Please design the body of a small planetary gearhead. Three drive the digits of a prosthetic hand, so we need 30 a year.

Zero is the rear face of the hand's motor plate; positions run rearward.
- Plate: round seat 16 mm across and 2.4 mm deep, then a 13 mm window. Four M2 screws arrive from the front on an 18 mm square.
- Motor: flange at 20 mm, with four M2 screws on the same square. Its 20.37 mm spigot enters 1 mm, behind a 20.1 x 0.46 mm washer.
- Ring gear: 20.35 mm outside, 4.4 mm wide, front face at 14 mm, bonded in.
- Output: 5 mm shaft in two flanged bearings, 13 mm outside, flange 15 x 1 mm. The front flange seats 1.3 mm ahead of zero, the rear one at 10.3 mm. Behind it turns a 16 mm carrier.
- Next drive: 22 mm away, centre to centre.

The front bearing carries about 320 N, and the ring 0.7 Nm. Visible, indoors.

Ring, bearings and both pilots must share one axis, so this is a turned part with its flats milled afterwards. 6061-T6 is light and takes a black anodised finish.

The body is 21.9 mm across flats, which leaves 0.1 mm to the next drive. The corners are kept out to 29.6 mm diameter, because the screws need them. At the flats the 20.4 mm ring bore leaves a 0.75 mm wall. The ring gear, bonded inside, stiffens it.

The bores step down from the rear: 20.4 mm for ring, washer and motor spigot, 18 mm round the carrier, and 13 mm right through for both bearings. One through bore keeps the bearings in line, and each flange stops against an end of it. In front, a 15.97 mm pilot, 1.3 mm long, centres the housing in the plate.

Each end has four M2 threads, 6 mm deep. The holes from both ends share the same lines and stop well short of each other in the 20 mm length.

CAD program (build123d, mm):

```python
"""Gear housing. z = 0 is the motor plate's rear face and z runs forward, so positions behind the plate are negative."""

import math
from build123d import *

SLIP = 0.03
LEAD_IN, EDGE, END_PLAY = 0.3, 0.2, 0.1
PITCH = {1.6: 0.35, 2: 0.4, 2.5: 0.45, 3: 0.5}
FRAME_TAP_L = 6
DRILL_POINT = 0.3                                               # of its diameter
OUTPUT_BEARING = (5, 13, 4, 15, 1, 7.4)         # F695ZZ, static rating 432 N; the front one carries 318 N at peak torque
_, OUTPUT_SEAT_D, _, _, OUTPUT_FLANGE_T, OUTPUT_SHOULDER_D = OUTPUT_BEARING
SQUARE, CORNER_D, HOUSING_L = 22, 29.6, 20
FLATS = SQUARE - END_PLAY                                       # neighbouring drives lie side by side without touching
TIE_SQUARE = 18
PILOT_D = 16
PILOT_L = 1.3
RING_D = 20.4
RING_SEAT_Z = -14
CARRIER_ROOM_D, CARRIER_ROOM_Z = 18, -10.3


def broken(points):
    """Corners (a, b) of an outline; a third number chamfers that corner."""
    out = []
    for k, p in enumerate(points):
        if len(p) == 2:
            out.append(p)
            continue
        for q in (points[k - 1], points[(k + 1) % len(points)]):
            share = p[2] / math.dist(p[:2], q[:2])
            out.append((p[0] + (q[0] - p[0]) * share, p[1] + (q[1] - p[1]) * share))
    return out


def half_section(points):
    """The sketch of a turned piece, from corners (diameter, z, chamfer)."""
    with BuildSketch(Plane.XZ) as sketch:
        Polygon(*broken([(p[0] / 2, *p[1:]) for p in points]), align=None)
    return sketch.sketch


def blind_hole(d, depth, pilot, past):
    """A hole along -z whose pilot goes on past it, and ends in the drill's point."""
    return make_turned([(0, 0), (d, 0), (d, -depth), (pilot, -depth), (pilot, -depth - past), (0, -depth - past - DRILL_POINT * pilot)])


def tapped_hole(d, depth, past=None):
    return blind_hole(d, depth, d - PITCH[d], past or 2 * PITCH[d])


HOUSING = [(PILOT_D - SLIP, PILOT_L, EDGE), (PILOT_D - SLIP, 0), (CORNER_D, 0), (CORNER_D, -HOUSING_L), (RING_D, -HOUSING_L, EDGE),
           (RING_D, RING_SEAT_Z), (CARRIER_ROOM_D, RING_SEAT_Z), (CARRIER_ROOM_D, CARRIER_ROOM_Z), (OUTPUT_SEAT_D, CARRIER_ROOM_Z, LEAD_IN), (OUTPUT_SEAT_D, PILOT_L, LEAD_IN)]
TIE_HOLES = [(a * TIE_SQUARE / 2, b * TIE_SQUARE / 2) for a, b in ((1, 1), (-1, 1), (-1, -1), (1, -1))]
FLIP = Rot(X=180)


def make_turned(section):
    with BuildPart() as piece:
        revolve(half_section(section), Axis.Z)
    return piece.part


with BuildPart() as housing:
    revolve(half_section(HOUSING), Axis.Z)
    Box(FLATS, FLATS, 3 * HOUSING_L, mode=Mode.INTERSECT)
    with Locations(*[Pos(x, y) * end for x, y in TIE_HOLES for end in (Pos(), Pos(0, 0, -HOUSING_L) * FLIP)]):
        add(tapped_hole(2, FRAME_TAP_L), mode=Mode.SUBTRACT)

result = housing.part
```
